Under a walking robot's trunk, gearmotors stick out behind a sheet-metal plate. This part encloses one of them and may scrape over the edge of a platform.

From the motor's axis and the plate's rear face:
- Motor 36 mm across; it stands out 81 mm, terminals included.
- An identical motor with its own cover lies alongside, 76 mm from axis to axis.
- A rail runs 39 mm above the axis.
- The plate is 2 mm thick. Clearance holes for 2.9 mm tapping screws, 9.5 mm long, lie at 31.5 mm radius: one straight down, the others 120° either side.
- Vent holes in the plate, 11 mm across at 28 mm radius, must stay open to the inside.
- The motor's leads leave upward near its rear end.
- Up to 61 N on the underside, from a sharp edge.
- 8 a year.

The neighbour limits the radius: with 76 mm between axes, two covers of 37 mm radius stay 2 mm apart. That also clears the rail by 2 mm and leaves the vent holes inside. The cover is 87 mm long, so its end stands about 5 mm clear of the motor.

I print it in PA12 powder. Eight a year pay for no mould, and the nylon is tough enough to scrape over an edge. The wall is 1.2 mm, which would give way under a sharp edge, so a rib 2 mm thick runs along the inside of the underside and stands 6.4 mm above the wall. It stays 11 mm away from the motor.

Three bosses, 12 mm long, merge with the wall and take the tapping screws in 2.3 mm holes. The holes are 10 mm deep; the screws enter 7.5 mm past the plate. A 7 mm hole in the top, 8 mm from the closed end, lets the leads out.

The model, in FreeCAD:

```python
"""Pitch cover."""

import math

import FreeCAD as App
import Part
from FreeCAD import Vector

COVER_WALL = 1.2
POD_R, POD_L, POD_SCREW_R, POD_LEAD, POD_KEEL = 37, 87, 31.5, 8, (2, 7)  # a rib inside its underside
PILOT = 2.3  # for 2.9 mm tapping screws


def polar(r, angle):
    return Vector(r * math.cos(math.radians(angle)), r * math.sin(math.radians(angle)), 0)


def ring_of(r, count, first=0):
    return [polar(r, first + 360 * k / count) for k in range(count)]


POD_SCREWS = ring_of(POD_SCREW_R, 3, -90)


def round_top(shape, radius):
    top = shape.BoundBox.ZMax
    return shape.makeFillet(radius, [e for e in shape.Edges if abs(e.CenterOfMass.z - top) < 0.01])


cover = round_top(Part.makeCylinder(POD_R, POD_L), 4)
room = round_top(Part.makeCylinder(POD_R - COVER_WALL, POD_L - COVER_WALL), 4 - COVER_WALL)
cover = cover.cut(room)

keel = Part.makeBox(*POD_KEEL, POD_L - 4, Vector(-POD_KEEL[0] / 2, COVER_WALL / 2 - POD_R, 0))
bosses = [Part.makeCylinder(4.5, 12, p) for p in POD_SCREWS]
cover = cover.multiFuse([keel] + bosses).removeSplitter()

for p in POD_SCREWS:
    cover = cover.cut(Part.makeCylinder(PILOT / 2, 10, p))
lead = Part.makeCylinder(3.5, 2 * POD_R, Vector(0, 0, POD_L - POD_LEAD), Vector(0, 1, 0))  # motor lead
cover = cover.cut(lead)

result = cover.removeSplitter()
Part.show(result)
```
